Between a rover's electronics tray and its deck, two of these carry a 40 kg payload, so 120 are needed a year. The clear height is 208 mm, of which 1 mm is gasket at the top and 0.5 to 3 mm, nominally 1.5, is shim at the bottom. All screws lie in one row across the rover; from its middle the tray's M4 studs are at ±60 and ±190 mm, the deck's M4 screws at ±110 and ±220, and the payload's M6 screws at ±165. There is room for 26 mm towards the rover's centre and 12 mm away from it, and the shell's 500 mm opening is lowered over the part. Cables must cross it, and units with M4 threads on 90 x 60 mm hang on its upper middle. It stays dry inside.

It needs flat feet, a flat head and a web between them, so I laser-cut 2 mm 5052 and fold it to a channel. The channel is 205.5 mm high, 26 mm deep and 496 mm long, which passes the shell's opening with 2 mm at each end.

The flanges point away from the rover's centre, with the screw row 16 mm from the web's back. Self-clinching nuts go in the upper flange, since nobody can hold a loose nut under a closed deck.

A slot of 170 x 64 mm and two windows of 110 x 150 mm let cables through. The payload's screws stand over those windows. Each brings 98 N to a folded edge 28 mm high and 26 mm deep that spans 110 mm, a moment of only 2.7 N m. Small holes in the web take the hung units and cable holders.

The part in CadQuery (millimetres):

```python
"""Bulkhead. Channel that takes the payload from the deck down to the tray; its web's back lies at y = 0."""

import cadquery as cq

CLEAR = {3: 3.4, 4: 4.5, 5: 5.5, 6: 6.6, 8: 9}  # clearance holes, ISO 273
CLINCH = {4: (5.4, 7.9, 2), 5: (6.4, 8.7, 2), 6: (8.7, 11, 4)}  # self-clinching nuts: hole, body, height
GASKET_GAP = 1
SHEET_T = 3
TUB_H = 104
TUB_Z = 188
TUB_TOP = TUB_Z + TUB_H
TRAY_TOP = TUB_TOP + SHEET_T
BULKHEAD_T, BULKHEAD_R, BULKHEAD_W, BULKHEAD_Y, BULKHEAD_LIP = 2, 2.5, 496, 84, 26
BULKHEAD_SCREW_Y, BULKHEAD_FEET, BULKHEAD_HEADS = 100, (-190, -60, 60, 190), (-220, -110, 110, 220)
BULKHEAD_MOUNT_X, BULKHEAD_MOUNT_Z = 45, (105, 165)
BULKHEAD_SHIM = 1.5  # picked from 0.5 to 3, to bring the bulkheads level with the shell's seat
BULKHEAD_Z = TRAY_TOP + BULKHEAD_SHIM
HOLDER_X = 90
HOLDER_SCREWS = (6, 18)
LOOM_Z = {"signal": 376, "supply": 393, "safety": 453}
DECK_Z = 507
DECK_T = 4
FLANGE_X = 165
BULKHEAD_H = DECK_Z - DECK_T - GASKET_GAP - BULKHEAD_Z
BULKHEAD_TOP_HOLES = [(CLINCH[4][0], BULKHEAD_HEADS), (CLINCH[6][0], (-FLANGE_X, FLANGE_X))]
BULKHEAD_MOUNTS = [(x, z) for z in BULKHEAD_MOUNT_Z for x in (-BULKHEAD_MOUNT_X, BULKHEAD_MOUNT_X)]


def bulkhead_cutouts():
    return (
        cq.Sketch()
        .push([(-170, BULKHEAD_H / 2), (170, BULKHEAD_H / 2)])
        .rect(110, 150)
        .reset()
        .vertices()
        .fillet(20)
        .reset()
        .push([(0, 50)])
        .slot(170 - 64, 64)
        .reset()
        .push(BULKHEAD_MOUNTS)
        .circle(CLEAR[4] / 2)
        .reset()
        .push([(way * (HOLDER_X + x), z - BULKHEAD_Z) for way in (-1, 1) for x in HOLDER_SCREWS for z in LOOM_Z.values()])
        .circle(CLEAR[3] / 2)
        .reset()
    )


inside = (
    cq.Workplane("XY", origin=(0, BULKHEAD_T, BULKHEAD_T))
    .box(BULKHEAD_W, BULKHEAD_LIP - BULKHEAD_T, BULKHEAD_H - 2 * BULKHEAD_T, centered=(True, False, False))
    .edges("|X and <Y")
    .fillet(BULKHEAD_R)
)
bulkhead = (
    cq.Workplane("XY")
    .box(BULKHEAD_W, BULKHEAD_LIP, BULKHEAD_H, centered=(True, False, False))
    .edges("|X and <Y")
    .fillet(BULKHEAD_R + BULKHEAD_T)
    .cut(inside)
    .cut(cq.Workplane("XZ").placeSketch(bulkhead_cutouts()).extrude(-BULKHEAD_T))
)
for z, d, row in ((BULKHEAD_T, CLEAR[4], BULKHEAD_FEET), *((BULKHEAD_H, *holes) for holes in BULKHEAD_TOP_HOLES)):
    bulkhead = bulkhead.cut(
        cq.Workplane("XY", origin=(0, BULKHEAD_SCREW_Y - BULKHEAD_Y, z))
        .pushPoints([(x, 0) for x in row])
        .circle(d / 2)
        .extrude(-BULKHEAD_T)
    )

result = bulkhead
```
